Four of these tie together the two side rails of a spraying quadcopter and carry the arms' bending across the frame, so 1,200 are needed a year. From the piece's middle, the rails' inner faces lie 157 mm to each side, and the floor and deck 22 mm below and above. M5 screws enter through each rail 14 mm above and below the middle, through the deck at 82 mm and floor at 82 and 112 mm to each side; two stand inverted. All lie in one upright plane, with 10 mm free fore and aft of it. At full thrust each end takes about 50 N m in that plane. Cables pass fore and aft at 45 mm to each side, in grommets made for a 24 mm hole in a 2 mm wall, and leads beside each rail need a way 13 mm wide and 20 mm high. Spray and fertiliser reach it.

The piece is a beam with threads in all four edges. It is milled from 10 mm 6061 flat bar, because the M5 threads need solid metal round them, which bent sheet wouldn't give.

Pockets 8 mm deep leave a 2 mm web and 3 mm flanges, and take out about 0.16 kg. Through a cable hole, I = (10 × 44³ − 8 × 38³ − 2 × 24³)/12 = 32,100 mm⁴, so 50 N m gives 34 MPa, low for 6061.

Ribs 16 mm wide stay at 82 and 112 mm for the floor and deck screws, and 21 mm stays solid at each end for the rail screws. Threads at both edges let it stand inverted. The 24 mm cable holes go through the web, whose thickness suits the grommets. Each end has a 13 × 20 mm notch at mid-height, between the two rail screws, with R5 corners. Pocket corners are R6 for the cutter. Anodising protects it from the spray.

CAD program (CadQuery, mm):

```python
"""Cross member. Lies flat: y is its height in the frame."""

import math
import cadquery as cq

RAIL_OUT = 175
RAIL_W = 18
RAIL_H = 44
RAIL_IN = RAIL_OUT - RAIL_W
MEMBER_T, MEMBER_WEB, MEMBER_FLANGE = 10, 2, 3
MEMBER_NOTCH = (13, 20)
NOTCH_R = 5
ROOT_SCREW_Z = 14  # above and below the rail's middle
MEMBER_SCREW_X, MEMBER_CABLE_X, LEG_SCREW_X = 82, 45, 112
LEAD_WAY_D = 24  # in rails and cross members
PITCH = {3: 0.5, 4: 0.7, 5: 0.8, 6: 1, 8: 1.25}
SIDES = (1, -1)


def tan(degrees):
    return math.tan(math.radians(degrees))


def tap(d, depth):
    """A blind thread has two pitches of core hole and the drill's point under it."""
    core, floor = (d - PITCH[d]) / 2, depth + 2 * PITCH[d]
    return (
        cq.Workplane("XZ")
        .polyline([(0, -1), (d / 2, -1), (d / 2, depth), (core, depth), (core, floor), (0, floor + core / tan(70))])
        .close()
        .revolve(360, (0, 0), (0, 1))
        .val()
    )


MEMBER_POCKETS = [(3, MEMBER_SCREW_X - 8), (MEMBER_SCREW_X + 8, LEG_SCREW_X - 8), (LEG_SCREW_X + 8, 136)]
MEMBER_TAPS = [((s * RAIL_IN, e * ROOT_SCREW_Z, MEMBER_T / 2), (-s, 0, 0)) for s in SIDES for e in SIDES]
MEMBER_TAPS += [((s * x, e * RAIL_H / 2, MEMBER_T / 2), (0, -e, 0)) for x in (MEMBER_SCREW_X, LEG_SCREW_X) for s in SIDES for e in SIDES]

member = cq.Workplane("XY").box(2 * RAIL_IN, RAIL_H, MEMBER_T, centered=(True, True, False))

for a, b in MEMBER_POCKETS:
    pockets = (
        cq.Workplane("XY", origin=(0, 0, MEMBER_WEB))
        .pushPoints([(s * (a + b) / 2, 0) for s in SIDES])
        .rect(b - a, RAIL_H - 2 * MEMBER_FLANGE)
        .extrude(MEMBER_T + 1 - MEMBER_WEB)
        .edges("|Z")
        .fillet(6)
    )
    member = member.cut(pockets)

notches = (
    cq.Workplane("XY", origin=(0, 0, -1))
    .pushPoints([(s * RAIL_IN, 0) for s in SIDES])
    .rect(2 * MEMBER_NOTCH[0], MEMBER_NOTCH[1])
    .extrude(MEMBER_T + 2)
    .edges("|Z")
    .fillet(NOTCH_R)
)
cable_holes = (
    cq.Workplane("XY", origin=(0, 0, -1))
    .pushPoints([(s * MEMBER_CABLE_X, 0) for s in SIDES])
    .circle(LEAD_WAY_D / 2)
    .extrude(MEMBER_T + 2)
)
member = member.cut(notches).cut(cable_holes)

thread = tap(5, 13)
for at, along in MEMBER_TAPS:
    place = cq.Location(cq.Plane(origin=at, xDir=(0, 0, 1), normal=along))
    member = member.cut(cq.Workplane(obj=thread.moved(place)))

result = member
```
